- Rear body of a small underwater motor. It holds the stator, passes 92 W of heat to the water and closes at the tail with a removable cover.
- Datum: outer face of the tail cover, on the axis. The can's own rim starts 0.3 mm in front of it, as the cover carries on the can's curve.
- Stator: 35.9 mm across, 27 mm long, rear face at 11 mm. Its end turns reach back to 8.6 mm and are 32 mm across.
- Rotor: 18 mm across, goes in and out through the tail, and runs with 0.35 mm of clearance.
- Resin: fills the space round the stator and lines its bore to 18.7 mm. It is poured round a plug that the tail bore centres. The rotor runs in water inside it, so the tail cover has drain holes and no seal.
- Tail cover: flange 30 mm across and 2 mm thick, flush with the tail; pilot 18.95 mm across, reaching to 7 mm and holding the rear bearing. Three M2 × 5 countersunk screws at 11.7 mm radius, at 90°, 210° and 330°.
- Nose piece: 40 mm across, meets the can at 48 mm; spigot 35.92 mm across, 3.5 mm long.
- Loads: 45 N along the axis either way, 0.45 N m.
- Salt water to 50 m. At most 60 g. 2,000 a year.

Heat and mass both point to aluminium: the can holds 15 cm³, which is 41 g in 6061-T6 and 120 g in stainless. At 2,000 a year I turn it from bar and black anodise it against salt.

The wall is 2 mm, between the 40 mm outside and a 36 mm bore. The stator stops on a ledge at 11 mm, where the bore steps down to 35 mm. That bore runs on to 7.5 mm, so the end turns clear the floor by 1.1 mm.

The tail opens at 19 mm, which passes the rotor and centres the cover. Since the cover carries the rear bearing, I cut this bore and the stator's in one chucking; any offset between them would leave the resin over the tooth tips thinner on one side. The cover's flange drops into a recess 30.2 mm across. The M2 holes are drilled 4.5 mm deep from the recess and stop 1 mm short of the winding space, so they stay blind. A 7 mm radius rounds the tail.

The part in FreeCAD (millimetres):

```python
"""Can."""

import math
import FreeCAD as App
import Part
from FreeCAD import Vector

CASE_D = 40
CAN_L = 48
TAIL_R = 7
SEAM = 0.2  # chamfer on each side of the joint
LEAD_IN = 0.3
CAN_BORE = 36
CAN_LEDGE_D = 35  # the stack stops on this ledge
FLOOR_Z = 7.5
TAIL_BORE = 19  # the potting plug and the rotor pass through it
COVER_D = 30
COVER_T = 2
COVER_RECESS_D = COVER_D + 0.2
COVER_SCREW_ANGLES = (90, 210, 330)
COVER_SCREW_R = 11.7
COVER_THREAD = (2, 1.6, 3.8, 4.5)  # thread, core, tapped depth, drilled depth
STACK_Z = 11


def polar(radius, angle, z):
    return Vector(radius * math.cos(math.radians(angle)), radius * math.sin(math.radians(angle)), z)


def rim(part, diameter, z):
    """The circular edge of that diameter about the axis, at that height."""
    return [e for e in part.Edges if isinstance(e.Curve, Part.Circle) and abs(e.Curve.Radius - diameter / 2) < 1e-4 and (e.Curve.Center - Vector(0, 0, z)).Length < 1e-4]


def ring_of(radius, angles, z=0):
    return [polar(radius, angle, z) for angle in angles]


thread, core, tapped_depth, drilled_depth = COVER_THREAD
can = Part.makeCylinder(CASE_D / 2, CAN_L)
can = can.makeFillet(TAIL_R, rim(can, CASE_D, 0))
for diameter, z in ((CAN_BORE, STACK_Z), (CAN_LEDGE_D, FLOOR_Z), (TAIL_BORE, 0)):
    can = can.cut(Part.makeCylinder(diameter / 2, CAN_L, Vector(0, 0, z)))
can = can.cut(Part.makeCylinder(COVER_RECESS_D / 2, COVER_T))
can = can.makeChamfer(SEAM, rim(can, CASE_D, CAN_L))
can = can.makeChamfer(LEAD_IN, rim(can, CAN_BORE, CAN_L) + rim(can, TAIL_BORE, COVER_T))
for place in ring_of(COVER_SCREW_R, COVER_SCREW_ANGLES, COVER_T):
    can = can.cut(Part.makeCylinder(core / 2, drilled_depth, place))
    can = can.cut(Part.makeCylinder(thread / 2, tapped_depth, place))

result = can
Part.show(result)
```
